This tray is the lower half of a satellite's battery case, one a year, and holds a clamped block of eight lithium-ion cells, 6 kg in all. From the tray's centre, the wall behind it has M5 threads at x = 0 and ±117, y = 0 and ±112 mm, none in the middle, under insulating feet 4 mm high, which leave room for low screw heads beneath the floor; long bolts pass through case and feet. The block is 212 mm wide, reaches from y = −98.5 to 62.5, and has four M4 threads underneath at x = ±50, y = −94.5 and 58.5. A 170 × 32 × 10 mm manager sits at y = 84, and six M16 × 1 sockets face +y. A cover closes the case and must stay shut when the long bolts are out. Launch pushes with 7 g along the floor; in orbit the case faces colder walls and must hold its heat and vent.

The bolt pattern and the cell block leave little choice in plan. Bosses of 8 mm radius round the bolts make the tray 250 × 240 mm and clear the block by 3 mm at each side.

For a single tray I mill it from 6061 plate, 53 mm high. The inside fillets of 8.5 mm admit a stout cutter for the 49 mm depth. The walls are 6 mm, which gives the sockets six turns of thread, and the floor is 4 mm. Four holes in it take the block's M4 screws, each with 6 × 7 × 9.81/4 = 103 N of shear.

For the cover there are four M5 threads and two 4 mm dowel holes in further bosses, so the case stays shut when the long bolts are drawn. A 3 mm hole in the wall opposite the sockets vents the case. The metal stays bare, because bare aluminium radiates little.

The part in build123d (millimetres):

```python
"""Battery tray. Bare, and on insulating feet: 7 W keep the cells 45 K above the radiator."""

from collections import namedtuple
from build123d import *

M5_CLEAR = 5.5
M4_CLEAR = 4.5
Stack = namedtuple("Stack", "length width height lid posts board sockets")
BATTERY = Stack(250, 240, 53, 0, [], None, (-80, -52, -24, 24, 52, 80))
BATTERY_COVER = BATTERY._replace(sockets=())
TRAY_WALL, TRAY_FLOOR, TRAY_BOSS, TRAY_R, TRAY_POST_D, TRAY_POST_Z, TRAY_VENT = 6, 4, 8, 8.5, 10, 9, 3
SOCKET_Z = 24
SOCKET_THREAD = 16
LI_W = 35
LI_PITCH = 36
LI_X = 50
LI_Y = -18
END_PLATE_T = 8
TIE_L = 5 * LI_PITCH - LI_W
LID_SCREW_Y, LID_DOWEL_X, LID_DOWEL_IN = 56, 40, 7  # the battery cover's own screws and dowels
LOW = (Align.CENTER, Align.CENTER, Align.MIN)
PITCH = {2: 0.4, 3: 0.5, 4: 0.7, 5: 0.8, 6: 1, 6.35: 0.907, 8: 1.25, 10: 1, 16: 1, 22: 1, 26: 1}
UP, DOWN = (0, 0, 1), (0, 0, -1)


def corners(length, width):
    return [(x * length / 2, y * width / 2) for x in (-1, 1) for y in (-1, 1)]


Bore = namedtuple("Bore", "at along d depth how through sink")


def drilled(at, along, d, depth, through=True, sink=0):
    return Bore(at, along, d, depth, "drill", through, sink)


def tapped(at, along, d, depth, through=False):
    return Bore(at, along, d, depth, "tap", through, 0)


def reamed(at, along, d, depth, through=False, sink=0):
    return Bore(at, along, d, depth, "ream", through, sink)


def pilot(bore):
    """Diameter and depth of the drill that opens a hole."""
    if bore.how == "tap":
        return round(bore.d - PITCH[bore.d], 1), bore.depth + 1.6 * PITCH[bore.d]
    return bore.d - 0.2 * (bore.how == "ream"), bore.depth


def cutters(bores):
    """What the holes take away; blind ones end in the drill's point."""
    solids = []
    for bore in bores:
        (d, depth), r = pilot(bore), bore.d / 2
        mouth = [(bore.sink / 2, -0.5), (bore.sink / 2, 0), (r, bore.sink / 2 - r)] if bore.sink else [(r, -0.5)]
        end = [(0, bore.depth)] if bore.through else [(d / 2, bore.depth), (d / 2, depth), (0, depth + 0.3 * d)]
        outline = dict.fromkeys([(0, -0.5), *mouth, (r, bore.depth), *end])
        section = Face(Wire.make_polygon([(x, 0, z) for x, z in outline]))
        solids.append(Plane(bore.at, z_dir=bore.along) * Solid.revolve(section, 360, Axis.Z))
    return solids


def stack_holes(stack):
    a, b = stack.length / 2 - TRAY_BOSS, stack.width / 2 - TRAY_BOSS
    return [(x, y) for x in (-a, 0, a) for y in (-b, 0, b) if x or y]


def tray_top_bores(stack):
    return [*[drilled((*p, stack.height), DOWN, M5_CLEAR, stack.height) for p in stack_holes(stack)], *[tapped((*p, TRAY_POST_Z), DOWN, 3, 5.3) for p in stack.posts]]


def tray_socket_bores(stack):
    return [tapped((x, stack.width / 2, SOCKET_Z), (0, -1, 0), SOCKET_THREAD, TRAY_WALL, True) for x in stack.sockets]


END_PLATE_Y = [LI_Y + s * (TIE_L + END_PLATE_T) / 2 for s in (-1, 1)]
END_PLATE_FEET = [(s * LI_X, y) for s in (-1, 1) for y in END_PLATE_Y]
CLOSING_SCREWS = corners(BATTERY.length - 2 * TRAY_BOSS, 2 * LID_SCREW_Y)
CLOSING_DOWELS = [(s * LID_DOWEL_X, TRAY_BOSS - BATTERY.width / 2) for s in (-1, 1)]


def closing_bores(stack):
    if stack not in (BATTERY, BATTERY_COVER):
        return []
    screws = [tapped((*p, stack.height), DOWN, 5, 14) if stack == BATTERY else drilled((*p, stack.height), DOWN, M5_CLEAR, stack.height) for p in CLOSING_SCREWS]
    return [*screws, *[reamed((*p, stack.height), DOWN, 4, LID_DOWEL_IN, sink=4.8) if stack == BATTERY else drilled((*p, stack.height), DOWN, 4.2, LID_DOWEL_IN, False, 5)
                       for p in CLOSING_DOWELS]]


def tray_pocket(stack, play=0):
    with BuildSketch() as pocket:
        Rectangle(stack.length - 2 * (TRAY_WALL + play), stack.width - 2 * (TRAY_WALL + play))
        with Locations(*stack_holes(stack), *[bore.at[:2] for bore in closing_bores(stack)]):
            Circle(TRAY_BOSS + play, mode=Mode.SUBTRACT)
        fillet([v for v in pocket.vertices() if min(stack.length / 2 - abs(v.X), stack.width / 2 - abs(v.Y)) < TRAY_WALL + play + 0.01], TRAY_R - play)
    return pocket.sketch


def tray_bores(stack):
    vent = drilled((stack.length / 4, -stack.width / 2, SOCKET_Z), (0, 1, 0), TRAY_VENT, TRAY_WALL)
    feet = [drilled((*p, 0), UP, M4_CLEAR, TRAY_FLOOR) for p in END_PLATE_FEET if stack == BATTERY]
    return [*tray_top_bores(stack), *tray_socket_bores(stack), vent, *feet, *closing_bores(stack)]


stack = BATTERY

with BuildPart() as part:
    with BuildSketch():
        RectangleRounded(stack.length, stack.width, TRAY_BOSS)
    extrude(amount=stack.height)
    extrude(Pos(0, 0, TRAY_FLOOR) * tray_pocket(stack), stack.height, mode=Mode.SUBTRACT)
    if stack.posts:
        with Locations(*stack.posts):
            Cylinder(TRAY_POST_D / 2, TRAY_POST_Z, align=LOW)
    add(cutters(tray_bores(stack)), mode=Mode.SUBTRACT)

result = part.part
```
